- Job: the fixed bed of a linear slide, 1,020 mm long. Datum: mid-length, mid-width, underside; x along, z up, in mm.
- Two rails, 15 wide, seated at z 25, y ±44.5; seventeen M4 each at 60 pitch. The base locates the −y rail sideways.
- Rack, 17 square, 975.5 long: seat z 9, back y −36, eight M5 at 125 pitch on y −29.5. A 5 mm pin at x −490.2 stops its end.
- Pinion, 48 over tips, runs along y 2, underside z 8.5.
- End blocks: M5 down at x ±494 and ±506, y ±42, z 25; endways M4 at y ±44, z 8 and M3 at y ±65, z 50.5. Crash load 8.2 kN outward at z 56.
- Carriage wings pass at z 55.
- Machine bed: twelve M6, y ±43, 180 pitch; 6 mm dowels at x ±330, y −43.
- M3 nuts slide along both sides, y ±67.5, z 18.5.
- Chips about; 500 a year.

The section is constant and a metre long, and 500 a year pays for a die, so the base is extruded in 6063-T6. Feet, seats and shoulders carry 1 mm of stock and are milled, because an extruded face is not true enough for rails and rack.

Two ledges at z 25 carry the rails. The −y rail lies against a shoulder at y −52. The other shoulder stands 0.5 mm off, so that rail can be set parallel. The ledges are hollow outside |y| 49.5, which leaves solid metal round the M4 and M6 threads.

The floor at z 7 clears the pinion by 1.5 mm. The rack's pad stops at y −24, 2 mm short of the pinion's tips.

Walls 3 mm thick keep out chips from the side and end at z 54, 1 mm under the wings. A 5 mm bead along their top gives the upper M3 screws their thread. The base is open above: chips that fall between the walls lie on the floor and the rack, where the pinion can roll them into the teeth, so they must be sucked out often. The side slots are 5.7 mm high inside, so M3 nuts cannot turn.

The part in build123d (millimetres):

```python
"""Base."""

import math
from build123d import *

PITCH = {2.5: 0.45, 3: 0.5, 4: 0.7, 5: 0.8, 6: 1, 8: 1}  # M8 is the fine thread, and not used here
LEAD_IN = 0.5
LENGTH, WIDTH = 1040, 135
END_PLATE = 10
BASE_LENGTH = LENGTH - 2 * END_PLATE
MIDDLE, SIDE = LENGTH / 2, WIDTH / 2
WALL_TOP, WALL, BEAD, BEAD_FOOT = 54, 3, 5, 47.5
FLOOR, LEDGE_Y, SEAT_Z, SHOULDER_Z = 7, 36, 25, 27.5
FOOT_CHAMFER, RELIEF_Y, RELIEF_Z = 1.5, 20, 1
LINES_Z, LINE_DEPTH = (27.5, 45), 0.5
SLOT_Z, SLOT_MOUTH, SLOT_LIP, SLOT_HEIGHT, SLOT_ROOM = 18.5, 3.6, 1.7, 5.7, 3.2  # takes ISO 4032 M3 nuts and keeps them from turning
VOID = [(49.5, 3.5, 2), (64, 3.5, 2), (64, 13, 1.5), (60, 13, 1.5), (60, 22, 2), (49.5, 22, 2)]
MOUNT_Y, MOUNT_PITCH, MOUNT_COUNT, MOUNT_THREAD = 43, 180, 6, 10  # M6 from below
BED_DOWEL, BED_DOWEL_X, BED_DOWEL_DEPTH = 6, 330, 8  # H7 for ISO 8734 pins
RAIL_Y = 44.5
RAIL_WIDTH = 15
RAIL_PITCH = 60
RAIL_HOLES = 17
RAIL_THREAD = 10.5
FLOAT = 0.5  # the +y rail stands this far off its shoulder
FOOT_SCREW_Y = 44
FOOT_SCREW_Z = 8
FOOT_SCREW_THREAD = 12
BEAD_SCREW_Y = 65
BEAD_SCREW_Z = 50.5
BEAD_SCREW_THREAD = 7
BOSS_SCREW_XS = (14, 26)
BOSS_SCREW_Y = 42
BOSS_SCREW_THREAD = 9.5
DRIVE_Y = 2
MODULE = 1.5
PINION_TEETH = 30
RACK_TEETH = 207
PITCH_RADIUS, TOOTH_PITCH = MODULE * PINION_TEETH / 2, math.pi * MODULE
RACK_SIZE, RACK_SEAT_Z, RACK_PAD_Y = 17, 9, -24
RACK_LENGTH = RACK_TEETH * TOOTH_PITCH
RACK_BACK = MODULE - RACK_SIZE
RACK_Y = DRIVE_Y - PITCH_RADIUS
RACK_SHOULDER_Y = RACK_Y + RACK_BACK
RACK_HOLE_Y = RACK_BACK + 6.5
RACK_HOLE_PITCH = 125
RACK_HOLES = 8
RACK_DOWEL = 5
DOWEL_PRESS = 0.03
DOWN = (Align.CENTER, Align.CENTER, Align.MAX)


def row(count, pitch):
    return [(k - (count - 1) / 2) * pitch for k in range(count)]


RAIL_SCREWS = [(x, y) for y in (-RAIL_Y, RAIL_Y) for x in row(RAIL_HOLES, RAIL_PITCH)]
RACK_SCREW_XS = row(RACK_HOLES, RACK_HOLE_PITCH)
RACK_DOWEL_AT = (-(RACK_LENGTH + RACK_DOWEL) / 2, RACK_Y + RACK_HOLE_Y)
RACK_SCREWS = [(x, RACK_Y + RACK_HOLE_Y) for x in RACK_SCREW_XS]
BOSS_SCREWS = [(x, y) for x in BOSS_SCREW_XS for y in (-BOSS_SCREW_Y, BOSS_SCREW_Y)]
BASE_BOSS_SCREWS = [(end * (MIDDLE - x), y) for end in (-1, 1) for x, y in BOSS_SCREWS]
MOUNTS = [(x, y) for y in (-MOUNT_Y, MOUNT_Y) for x in row(MOUNT_COUNT, MOUNT_PITCH)]
BED_DOWELS = [(x, -MOUNT_Y) for x in (-BED_DOWEL_X, BED_DOWEL_X)]


def outline(corners, plane=Plane.XY):
    """A sketch through corners (u, v, radius)."""
    with BuildSketch(plane) as sketch:
        with BuildLine():
            Polyline(*[c[:2] for c in corners], close=True)
        make_face()
        for radius in {c[2] for c in corners} - {0}:
            spots = [c[:2] for c in corners if c[2] == radius]
            fillet([v for v in sketch.vertices() if any(math.dist((v.X, v.Y), s) < 1e-4 for s in spots)], radius)
    return sketch.sketch


def drill_depth(d, thread):
    return thread + 2 * PITCH[d]


def tapped(d, thread):
    """Blind tapped holes at the current locations."""
    Cylinder(d / 2, thread, align=DOWN, mode=Mode.SUBTRACT)
    Cylinder((d - PITCH[d]) / 2, drill_depth(d, thread), align=DOWN, mode=Mode.SUBTRACT)


def dowel_hole(d, depth):
    """Blind reamed holes with a lead-in at the current locations."""
    Cylinder(d / 2, depth, align=DOWN, mode=Mode.SUBTRACT)
    Cylinder(d / 2 - 0.1, depth + 1, align=DOWN, mode=Mode.SUBTRACT)
    Cone(d / 2, d / 2 + LEAD_IN, LEAD_IN, align=DOWN, mode=Mode.SUBTRACT)


def base_corners(stock=0):
    """The extruded section (y, z, radius); stock lies on the faces that are milled."""
    lip, back = SIDE - SLOT_LIP, SIDE - SLOT_LIP - SLOT_ROOM
    slot = [(SIDE, SLOT_MOUTH / 2, 0.4), (lip, SLOT_MOUTH / 2, 0.4), (lip, SLOT_HEIGHT / 2, 0.4), (back, SLOT_HEIGHT / 2, 0.4)]
    side = [(RELIEF_Y, RELIEF_Z, 1), (RELIEF_Y + RELIEF_Z + stock, -stock, 0), (SIDE - FOOT_CHAMFER - stock, -stock, 0), (SIDE, FOOT_CHAMFER, 1),
            *[(y, SLOT_Z - z, r) for y, z, r in slot], *[(y, SLOT_Z + z, r) for y, z, r in slot[::-1]],
            *[c for z in LINES_Z for c in ((SIDE, z - 0.8, 0), (SIDE - LINE_DEPTH, z, 0.4), (SIDE, z + 0.8, 0))],
            (SIDE, WALL_TOP - 2.5, 1), (SIDE - 1, WALL_TOP, 1), (SIDE - BEAD, WALL_TOP, 1), (SIDE - BEAD, BEAD_FOOT, 1),
            (SIDE - WALL, BEAD_FOOT - BEAD + WALL, 2), (SIDE - WALL, SHOULDER_Z, 2)]
    master, second = RAIL_Y + RAIL_WIDTH / 2 - stock, RAIL_Y + RAIL_WIDTH / 2 + FLOAT - stock
    channel = [(second, SHOULDER_Z, 0), (second, SEAT_Z + stock, 0), (LEDGE_Y, SEAT_Z + stock, 0), (LEDGE_Y, FLOOR, 1.5),
               (RACK_PAD_Y, FLOOR, 1), (RACK_PAD_Y, RACK_SEAT_Z + stock, 0), (RACK_SHOULDER_Y + stock, RACK_SEAT_Z + stock, 0),
               (RACK_SHOULDER_Y + stock, SEAT_Z + stock, 0), (-master, SEAT_Z + stock, 0), (-master, SHOULDER_Z, 0)]
    return side + channel + [(-y, z, r) for y, z, r in side[::-1]]


with BuildPart() as base:
    extrude(outline(base_corners(), Plane.YZ), BASE_LENGTH / 2, both=True)
    for side in (-1, 1):
        extrude(outline([(side * y, z, r) for y, z, r in VOID], Plane.YZ), BASE_LENGTH / 2, both=True, mode=Mode.SUBTRACT)
    with Locations((0, 0, SEAT_Z)):
        with Locations(*RAIL_SCREWS):
            tapped(4, RAIL_THREAD)
        with Locations(*BASE_BOSS_SCREWS):
            tapped(5, BOSS_SCREW_THREAD)
    with Locations((0, 0, RACK_SEAT_Z)):
        with Locations(RACK_DOWEL_AT):
            CounterSinkHole((RACK_DOWEL - DOWEL_PRESS) / 2, RACK_DOWEL / 2 + LEAD_IN, RACK_SEAT_Z, 90)
        with Locations(*RACK_SCREWS):
            Hole(5 / 2, RACK_SEAT_Z)
    with Locations(*[Location((x, y, 0), (180, 0, 0)) for x, y in MOUNTS]):
        tapped(6, MOUNT_THREAD)
    with Locations(*[Location((x, y, 0), (180, 0, 0)) for x, y in BED_DOWELS]):
        dowel_hole(BED_DOWEL, BED_DOWEL_DEPTH)
    for end in (-1, 1):
        with Locations(*[Location((end * BASE_LENGTH / 2, y, FOOT_SCREW_Z), (0, end * 90, 0)) for y in (-FOOT_SCREW_Y, FOOT_SCREW_Y)]):
            tapped(4, FOOT_SCREW_THREAD)
        with Locations(*[Location((end * BASE_LENGTH / 2, y, BEAD_SCREW_Z), (0, end * 90, 0)) for y in (-BEAD_SCREW_Y, BEAD_SCREW_Y)]):
            tapped(3, BEAD_SCREW_THREAD)

result = base.part
```
